Three of these stack at 6.6 mm pitch round a padlock's 3.6 mm shackle leg, 600,000 a year, and each must block the leg in all but one angular position. Heights run from the sleeve's foot: the leg's tooth, 1.4 mm wide to radius 3.2, stands at 2.1 to 4.3 mm, pulls up with 300 N, and on the right code must rise 5.1 mm into the space above; the stack turns in an 8.7 mm housing bore and bears on a shoulder outside 6.9 mm. A dial with an 8.6 mm bore turns the sleeve by any of ten recesses, 1.6 mm wide to radius 5.2, between 1.7 and 3.15 mm, but must let go when the sleeve sinks 1.8 mm, while a 1.4 mm keyway to radius 5.3, open below 0.35 mm in line with the tooth, then holds the sleeve's angle, in a greased but unsealed lock.

The tooth bears on only about 1.85 mm², and on 1.6 mm² one step off the gate, so 300 N makes 188 MPa. With all play against it, the leg 0.1 mm off centre and the tooth some 3 degrees nearer the gate, an estimated 1.28 mm² is left, which makes 234 MPa. Acetal would crush. Common casting zinc (Zamak 3) yields near 220 MPa in tension, but the tooth presses on it, and in compression it yields near 410 MPa, 1.75 times the 234 MPa. It also die-casts in one piece, tumbled afterwards.

A ledge 1.9 mm thick at the top leaves the tooth 0.4 mm of free lift. Its gate is 2 mm wide, 0.6 mm more than the tooth. Below it a 6.9 mm room widens by draft to the foot, where 0.6 mm of wall remains to carry the stack's load.

Outside, one long key runs from 0.7 to 3.05 mm. Sinking, it enters the keyway after 0.35 mm and leaves the dial after 1.35 mm, so the sleeve is never free to turn. Two short keys, 144 degrees to either side, keep the dial level. They start at 2.35 mm, so they stay above the housing's rib when sunk. All the keys are pointed to find their recesses. The die parts under the short keys.

The part in FreeCAD (millimetres):

```python
"""Sleeve. Gate and long key look toward +x. The keys' points find the dial's recesses above, and the body's keyway below."""

from math import copysign, radians, tan

import FreeCAD as App
import Part
from FreeCAD import Vector

DRAFT = 1
CLOSE_PLAY = 0.2  # across a one-piece bore, and across the keyway
WIRE = 3.6
DIGITS, PITCH, DIAL_MID, DIAL_D, DIAL_H = 10, 6.6, 18.2, 13.5, 3.2
STEP = 360 / DIGITS
DIALS = [DIAL_MID + k * PITCH for k in (-1, 0, 1)]
ROOF_T = 0.65
CORE_DRAFT = 1.5
SLEEVE_D, ROOM_D, LEDGE, GATE_W, STACK_Z = 8.4, 6.9, 1.9, 2, 9.4
KEY_R, KEY_W, KEY_LEAD, KEY_LAND, KEY_INSET = 5, 1.2, 0.45, 0.3, 0.1  # the long key, which drives
SHORT_KEY_W, SHORT_KEY_H, SHORT_KEY_ANGLE = 1, 0.7, 4 * STEP  # the two short keys, which keep the dial level
KEY_FOOT = DIALS[0] - DIAL_H / 2 + KEY_INSET - STACK_Z
KEY_TOP = DIALS[0] + DIAL_H / 2 - ROOF_T - KEY_INSET - STACK_Z
SLEEVE_PARTING, ROOM_H = KEY_TOP - SHORT_KEY_H, PITCH - LEDGE


def lean(run, draft=DRAFT):
    """How far a drafted face leans over run."""
    return abs(run) * tan(radians(draft))


def key(*rows):
    """A radial key, tooth or keyway along +x, with a round outer end. Each row is a height, and the width and reach there."""
    # The profile lies on the -x side, which keeps the seam off the key's outer end
    profile = [Vector(0, 0, rows[0][0])]
    profile += [Vector(-reach, 0, z) for z, _, reach in rows]
    profile += [Vector(0, 0, rows[-1][0])]
    back = Part.Face(Part.makePolygon(profile, True)).revolve(Vector(0, 0, 0), Vector(0, 0, 1), 360)

    outline = [Vector(0, width / 2, z) for z, width, _ in rows]
    outline += [Vector(0, -width / 2, z) for z, width, _ in rows[::-1]]
    sides = Part.Face(Part.makePolygon(outline, True)).extrude(Vector(DIAL_D, 0, 0))
    return back.common(sides)


def drafted(z, width, reach, run, draft):
    """The row of a key that lies run further on than the given one, and is narrower by the draft."""
    return z + run, width - 2 * lean(run, draft), reach - lean(run, draft)


def frustum(d, z, run, draft):
    """A round core or barrel that is d across at z, and narrower by the draft after run."""
    return Part.makeCone(
        d / 2, d / 2 - lean(run, draft), abs(run), Vector(0, 0, z), Vector(0, 0, copysign(1, run))
    )


def pointed_key(width, end):
    """The part of a sleeve's key from the parting to the height end, where it comes to a blunt point."""
    root = SLEEVE_PARTING, width, KEY_R
    run = end - SLEEVE_PARTING
    return key(root, drafted(*root, run - copysign(KEY_LEAD, run), DRAFT), (end, KEY_LAND, KEY_R - KEY_INSET))


result = (
    frustum(SLEEVE_D, SLEEVE_PARTING, PITCH - SLEEVE_PARTING, DRAFT / 2)
    .fuse(frustum(SLEEVE_D, SLEEVE_PARTING, -SLEEVE_PARTING, DRAFT / 2))
    .fuse(pointed_key(KEY_W, KEY_TOP))
    .fuse(pointed_key(KEY_W, KEY_FOOT))
)
for angle in (SHORT_KEY_ANGLE, 360 - SHORT_KEY_ANGLE):
    result = result.fuse(pointed_key(SHORT_KEY_W, KEY_TOP).rotated(Vector(0, 0, 0), Vector(0, 0, 1), angle))

# Room, bore and gate all widen away from the ledge's locking face
gate = ROOM_H, GATE_W, ROOM_D / 2
result = (
    result.cut(frustum(ROOM_D, ROOM_H, -ROOM_H, -CORE_DRAFT))
    .cut(frustum(WIRE + CLOSE_PLAY, ROOM_H, LEDGE, -CORE_DRAFT))
    .cut(key(gate, drafted(*gate, LEDGE, -CORE_DRAFT)))
)
Part.show(result)
```
